We need the pushing member of a small latch actuator: it follows an acetal face cam and presses a trigger with 13 N, or 60 N if the latch jams. Taking the inner face of the housing's front wall as zero, an 8.3 mm bore runs 4.3 mm forward; behind lies a 12.3 mm bore with two opposite keyways, 3.3 mm wide, 7.95 mm from the axis to their floors and 16.8 mm long. The housing is two shells that part on the plane through the axis and both keyways, so the plunger is laid in from the side. The cam's track, between radii 3.8 and 6 mm, is lowest at -16.8 mm and highest at -9.8 mm, rises 7 mm over 190 degrees and falls over 36; the cam turns anticlockwise as seen from the plunger. At rest the trigger, which also pushes the plunger back, waits at +11.7 mm, and a bellows cuff, 8.6 mm in bore and 1.1 mm wide, must be held with its front end at +10.2 mm under a ring of 10.6 mm bore. Greased, 50,000 a year.

The cam pushes well off the axis and also tries to turn the plunger, so guidance shapes this part. Two 3 mm keys run 8.8 mm along the keyways. They resist the turning, and their tails reach 6.9 mm behind the piston, which lengthens the guide and lowers the side load.

The follower is a shoe with the cam's own helix on its sole, so it bears on a face at about 3 MPa under the rated push. The upper key backs it. Its heel is rounded so that it leaves the crest smoothly.

PA6 slides well on acetal. The 8 mm stem is cored to 5 mm, leaving an even wall of about 1.5 mm that moulds without sinks. The shoe and the upper key together are 4.2 mm thick, though, and can sink. They fill through the piston, which at 1.9 mm freezes before them, so packing alone won't prevent it: measure sole and key on the first mouldings, and deepen the mould where they have sunk.

The piston stands 7.5 mm behind the front wall, so the cam ends the stroke and the wall is a stop 0.5 mm beyond. A 9 mm neck between collar and 11 mm head holds the cuff, stretched by 0.4 mm.

The part in FreeCAD (millimetres):

```python
"""Plunger. Head, seat for the front cuff, hollow stem, and a keyed piston that stops behind the front wall. It is nylon, to run on the acetal cam.
z runs forward along the axis and y toward the upper key. The front wall's inner face, the brief's zero, lies at z = 2.4."""

import math
import FreeCAD as App
import Part
from FreeCAD import Vector

STROKE = 7
REACH = 14.1  # z of the plunger's face, retracted
WALL = 1.7  # thickness of the housing's front wall, whose outer face is at FRONT
EDGE = 0.4
BLEND = 0.3
PLAY = 0.1  # the shoe's outside stands so far inside the cam's
RUN = 0.15  # on the radius of sliding fits
GATE_SINK = 0.5  # the gates of cam and plunger lie so far below the faces that run, and their stubs with them
FRONT = 4.1
LEAD_IN = 0.3
CAM_R = 6
TRACK_R = 3.8
HUB_R = 2.6
CAM_DRAFT = 0.6
TRACK_LOW = -14.4
RISE = 190
FALL = 36
SHOE_HEEL, SHOE_KNEE, SHOE_TOE, SHOE_HALF = -30, -4, 34, 40  # degrees from the key: a land from heel to knee, then the rise's own helix
HEEL_R, SHOE_KNEE_R, TOE_R, SHOE_INSIDE = 2, 3, 1, 3.6
HEAD_R, HEAD_T = 5.5, 1.5
NECK_R, NECK_L, COLLAR_R, COLLAR_L = 4.5, 1.1, 5, 0.8  # seat of the front cuff
STEM_R, CORE_R, PISTON_R, PISTON_T = 4, 2.5, CAM_R, 1.9
KEY_W, KEY_Z = 3, 7.8
OVERRUN = 0.5  # left free at each end of the cam's lift
PISTON_FRONT = FRONT - WALL - STROKE - OVERRUN
PISTON_REAR = PISTON_FRONT - PISTON_T
KEYWAY_REAR = TRACK_LOW


def polar(r, degrees):
    return r * math.cos(math.radians(degrees)), r * math.sin(math.radians(degrees))


def fillet_polyline(points, radii):
    """The edges of an open polyline in XY, its inner corners rounded."""
    edges, start = [], points[0]
    for before, corner, after, radius in zip(points, points[1:], points[2:], radii):
        back, ahead = (before - corner).normalize(), (after - corner).normalize()
        half = back.getAngle(ahead) / 2
        first = corner + back * (radius / math.tan(half))
        last = corner + ahead * (radius / math.tan(half))
        middle = corner + (back + ahead).normalize() * (radius / math.sin(half) - radius)
        edges += [Part.LineSegment(start, first).toShape(), Part.Arc(first, middle, last).toShape()]
        start = last
    edges.append(Part.LineSegment(start, points[-1]).toShape())
    return edges


def face_cam(corners, radii, way):
    """What is cut away, toward way along Z, to leave a cam face. Its corners are (degrees after the key, lift), rounded on the track's middle circle.
    Every line across the face is a radius, so that track and shoe touch over their whole width."""
    middle, count = (CAM_R + TRACK_R) / 2, 16
    unrolled = fillet_polyline([Vector(math.radians(angle) * middle, TRACK_LOW + lift, 0) for angle, lift in corners], radii)
    cutters = []
    for edge in unrolled:
        points = edge.discretize(Number=count + 1)
        rails = []
        for r in (HUB_R + 0.5, CAM_R + 1):
            curve = Part.BSplineCurve()
            curve.interpolate(Points=[Vector(*polar(r, 90 - math.degrees(p.x / middle)), p.y) for p in points],
                              Parameters=[float(k) for k in range(count + 1)])
            rails.append(curve.toShape())
        cutters.append(Part.makeRuledSurface(*rails).extrude(Vector(0, 0, way * 2 * STROKE)))
    return cutters


def shoe():
    """The cam's follower: 5 mm2 of it lie on the rise, at 3 MPa under the rated push, and its round heel lets the crest go."""
    toe, end = (SHOE_TOE - SHOE_KNEE) * STROKE / RISE, SHOE_HALF + 5
    sole = [(-end, (SHOE_HEEL + end) * STROKE / FALL), (SHOE_HEEL, 0), (SHOE_KNEE, 0), (SHOE_TOE, toe), (end, toe + (end - SHOE_TOE) * STROKE / FALL)]
    z = TRACK_LOW - LEAD_IN
    outside, inside = CAM_R - PLAY, SHOE_INSIDE / math.cos(math.radians(SHOE_HALF))
    a = Vector(*polar(outside, 90 - SHOE_HALF), z)
    b = Vector(*polar(outside, 90 + SHOE_HALF), z)
    c = Vector(*polar(inside, 90 + SHOE_HALF), z)
    d = Vector(*polar(inside, 90 - SHOE_HALF), z)
    profile = Part.Wire([
        Part.Arc(a, Vector(0, outside, z), b).toShape(),
        Part.LineSegment(b, c).toShape(),
        Part.LineSegment(c, d).toShape(),
        Part.LineSegment(d, a).toShape(),
    ])
    leg = Part.Face(profile).extrude(Vector(0, 0, PISTON_REAR - TRACK_LOW + 2 * LEAD_IN))
    for cutter in face_cam(sole, [HEEL_R, SHOE_KNEE_R, TOE_R], -1):
        leg = leg.cut(cutter)
    return leg.removeSplitter()


def plunger_core():
    """The hollow of the plunger's stem."""
    depth = REACH - HEAD_T - 0.4 - PISTON_REAR
    core = Part.makeCone(CORE_R, CORE_R - depth * math.tan(math.radians(CAM_DRAFT)), depth, Vector(0, 0, PISTON_REAR))
    return core.makeFillet(EDGE, [max(core.Edges, key=lambda e: e.CenterOfMass.z)])


def key(inner, outer, rear):
    """A key with a round rear end, from y = inner to y = outer."""
    half, front = KEY_W / 2, PISTON_FRONT - KEY_W / 2
    a, b = Vector(-half, inner, rear + half), Vector(half, inner, rear + half)
    c, d = Vector(half, inner, front), Vector(-half, inner, front)
    profile = Part.Wire([
        Part.Arc(a, Vector(0, inner, rear), b).toShape(),
        Part.LineSegment(b, c).toShape(),
        Part.LineSegment(c, d).toShape(),
        Part.LineSegment(d, a).toShape(),
    ])
    return Part.Face(profile).extrude(Vector(0, outer - inner, 0))


neck, key_rear = REACH - HEAD_T - NECK_L, KEYWAY_REAR + OVERRUN
section = [(0, PISTON_REAR), (CORE_R, PISTON_REAR), (PISTON_R - LEAD_IN, PISTON_REAR + 0.1), (PISTON_R, PISTON_REAR + LEAD_IN), (PISTON_R, PISTON_FRONT - LEAD_IN),
           (PISTON_R - LEAD_IN, PISTON_FRONT - 0.1), (STEM_R, PISTON_FRONT), (STEM_R, neck - COLLAR_L - 0.1), (COLLAR_R, neck - COLLAR_L), (COLLAR_R, neck),
           (NECK_R, neck), (NECK_R, neck + NECK_L), (HEAD_R, neck + NECK_L), (HEAD_R, REACH), (0, REACH), (0, PISTON_REAR)]
# the seam of the revolved faces lies at +y, under the upper key
plunger = Part.Face(Part.makePolygon([Vector(0, r, z) for r, z in section])).revolve(Vector(0, 0, 0), Vector(0, 0, 1), 360)
plunger = plunger.makeFillet(BLEND, [e for e in plunger.Edges if isinstance(e.Curve, Part.Circle) and abs(e.Curve.Radius - STEM_R) < 0.01])
plunger = plunger.makeFillet(0.15, [max(plunger.Edges, key=lambda e: e.CenterOfMass.z)])

added = [shoe()]
for side, inner in ((1, CAM_R - 1), (-1, CAM_R + 2 * RUN)):  # two keys; the upper one backs the shoe
    added.append(key(side * inner, side * KEY_Z, key_rear))
added.append(Part.makeBox(KEY_W, 2 * KEY_Z, PISTON_T, Vector(-KEY_W / 2, -KEY_Z, PISTON_REAR)))
plunger = plunger.multiFuse(added).removeSplitter()

gate = Part.makeBox(2 * GATE_SINK, PISTON_R, 2 * PISTON_T,
                    Vector(PISTON_R - GATE_SINK, -PISTON_R / 2, PISTON_FRONT - 1.5 * PISTON_T))
plunger = plunger.cut(gate)  # flat for the gate, on the side that the cam's drag unloads
plunger = plunger.cut(plunger_core())

result = plunger.removeSplitter()
Part.show(result)
```
